- Holds one standard servo at a joint of a desktop robot arm. At four joints of the five, a support bearing sits in line behind it.
- Datum: shaft axis and horn face; depths run back from that face.
- Servo: case 40.4 × 19.7 mm, its middle 10.5 mm from the shaft; ears' underside at 18.5, case bottom at 45.1. Ear holes on 48.6 × 10 mm. It must fit either way round.
- A fork swings round the bracket: leg faces at 0 and 52, free radius 46 mm.
- The bearing's press-in standoff, 4.2 mm across and 3 mm long, ends at 51.4 on the shaft axis.
- Neighbours bolt on beside the case with four M3 on a 14 mm circle, centred at depth 36.4 on the case's middle, or at 25.9 and 10.5 mm to either side. Heads under the servo are 1.65 mm high; at one joint thin nuts sit there instead, and the screw ends stand 2 mm high. At another, the centre screw of a servo horn goes in through the middle of the circle, with a head 5.6 mm across.
- Torque: up to 2.6 N m.
- 10,000 a year, used indoors.

The bracket must tie three things together: servo ears, support bearing and bolted neighbour. One folded sheet does it, and 10,000 a year justify a progressive die. I use 2 mm 5052-H32, which folds to a 2 mm inside radius.

A back plate takes the neighbours. A lip folded from one end carries the standoff, 1.6 mm clear of the fork. Two ears folded from the other end stand 41 mm apart, so the 40.4 mm case slides in between them from the open front. At 2.6 N m each ear screw carries 2.6 / (4 × 0.0248) = 26 N.

The shaft lies 14.5 mm from the back of the plate. That leaves 2.65 mm under the case for the 1.65 mm heads and the 2 mm screw ends. The far corner then swings at 42.1 mm, inside the free 46 mm.

Between the ears the plate runs on as a tongue, to surround the upper hole patterns. Both the lip and the plate are symmetrical, so the servo fits either way round. Three holes lie less than 2 mm from the lip's bend and are drilled after folding.

The model, in CadQuery:

```python
"""Servo bracket. Back plate on z = 0, lip at y = 0; the servo's shaft points along +y, at either end.

The horn face lies at y = 50.4, so a depth in the brief is 50.4 - y.
"""

import cadquery as cq

SHEET = 2
BEND_R = 2
BEND = BEND_R + SHEET
M3_CLEAR = 3.2
HORN_CIRCLE = 14
PATTERN_BORE = 7.6
PATTERN_R = HORN_CIRCLE / 2
CROSS = [(PATTERN_R, 0), (0, PATTERN_R), (-PATTERN_R, 0), (0, -PATTERN_R)]
SERVO_OFFSET = 10.5  # output axis from the middle of the case
EAR_PITCH_L = 48.6
EAR_PITCH_W = 10
HORN_TOP = 18.5
BEARING_W = 4
FLANGE_T = 0.9
STANDOFF_D, STANDOFF_L = 4.2, 3  # the lip's two centre holes take it, and are wider than the rest
IDLER_END_PLAY = 0.5  # between flange and fork: the horn alone places the fork along the axis
IDLER_GAP = STANDOFF_L - SHEET + BEARING_W - FLANGE_T - IDLER_END_PLAY - SHEET
U_SPAN = 56
BRACKET_W, BRACKET_H, BRACKET_DEPTH, BRACKET_CORNER = 58, 37, 25.5, 3
LIP_W, WING_FROM = 42, 8
EAR_TOP = U_SPAN - 2 * SHEET - IDLER_GAP - HORN_TOP
EAR_INSIDE, EAR_CORNER, RELIEF_W = 20.5, 3.5, 2.2
SERVO_LINE = 14.5  # servo's middle from the outside of the back plate
LOW_PATTERN, HIGH_PATTERN = 14, 24.5  # under the servo
BRACKET_HOLE, SPARE_PATTERN = 4, 18.5
SEAT_HOLE = 3.4  # in the ears


def horn_patterns(plane, centres, bore=PATTERN_BORE):
    """At each centre, a centre hole amid four holes for the screws of a horn."""
    screws = [(x + dx, y + dy) for x, y in centres for dx, dy in CROSS]
    return (
        cq.Workplane(plane)
        .pushPoints(centres).circle(bore / 2)
        .pushPoints(screws).circle(M3_CLEAR / 2)
    )


def bent_flange(root, outside, width):
    """A sheet that lies on z = 0 from y = root, and is bent up with its outer face at y = outside."""
    side = 1 if root > outside else -1
    inside, bend = outside + side * SHEET, outside + side * BEND
    return (
        cq.Workplane("YZ")
        .moveTo(root, 0)
        .lineTo(bend, 0)
        .tangentArcPoint((outside, BEND), relative=False)
        .lineTo(outside, BRACKET_DEPTH)
        .lineTo(inside, BRACKET_DEPTH)
        .lineTo(inside, BEND)
        .tangentArcPoint((bend, SHEET), relative=False)
        .lineTo(root, SHEET)
        .close()
        .extrude(width / 2, both=True)
    )


ear_w, ear_bend = BRACKET_W / 2 - EAR_INSIDE, EAR_TOP - BEND
tongue = EAR_INSIDE - RELIEF_W

# back plate: two wings, and a tongue between the reliefs of the ears
plate = (
    cq.Workplane("XY")
    .polyline([(0, BEND), (LIP_W / 2, BEND), (LIP_W / 2, WING_FROM), (BRACKET_W / 2, WING_FROM), (BRACKET_W / 2, ear_bend),
               (tongue, ear_bend), (tongue, BRACKET_H), (0, BRACKET_H)])
    .close()
    .extrude(SHEET)
)
for corner, radius in (((BRACKET_W / 2, WING_FROM), BRACKET_CORNER), ((tongue, BRACKET_H), BRACKET_CORNER), ((LIP_W / 2, WING_FROM), SHEET / 2)):
    plate = plate.edges("|Z").edges(cq.selectors.NearestToPointSelector((*corner, SHEET / 2))).fillet(radius)
relief = cq.Workplane("XY").center(tongue + RELIEF_W / 2, ear_bend).circle(RELIEF_W / 2).extrude(SHEET)
bracket = plate.cut(relief).mirror("YZ", union=True)

# lip and ears
bracket = bracket.union(bent_flange(WING_FROM, 0, LIP_W))
ear = bent_flange(HIGH_PATTERN, EAR_TOP, ear_w)
for x in (-EAR_INSIDE - ear_w / 2, EAR_INSIDE + ear_w / 2):
    bracket = bracket.union(ear.translate((x, 0, 0)))
bracket = bracket.edges("|Y").edges(">Z").edges("<Y").fillet(BRACKET_CORNER)
bracket = bracket.edges("|Y").edges(">Z").edges(">Y").fillet(EAR_CORNER)

# three horn patterns and four spare holes in the back plate
bracket = bracket.cut(
    horn_patterns("XY", [(0, LOW_PATTERN), (-SERVO_OFFSET, HIGH_PATTERN), (SERVO_OFFSET, HIGH_PATTERN)])
    .extrude(SHEET)
)
bracket = bracket.cut(
    cq.Workplane("XY", origin=(0, SPARE_PATTERN, 0))
    .rarray(EAR_PITCH_L, EAR_PITCH_W, 2, 2)
    .circle(BRACKET_HOLE / 2)
    .extrude(SHEET)
)

# in the lip, a cross of holes round each place of the idler's standoff
bracket = bracket.cut(
    horn_patterns("XZ", [(-SERVO_OFFSET, SERVO_LINE), (SERVO_OFFSET, SERVO_LINE)], STANDOFF_D)
    .extrude(-SHEET)
)

# seat of a standard servo
bracket = bracket.cut(
    cq.Workplane("XZ", origin=(0, EAR_TOP, SERVO_LINE))
    .rarray(EAR_PITCH_L, EAR_PITCH_W, 2, 2)
    .circle(SEAT_HOLE / 2)
    .extrude(SHEET)
)

result = bracket
```
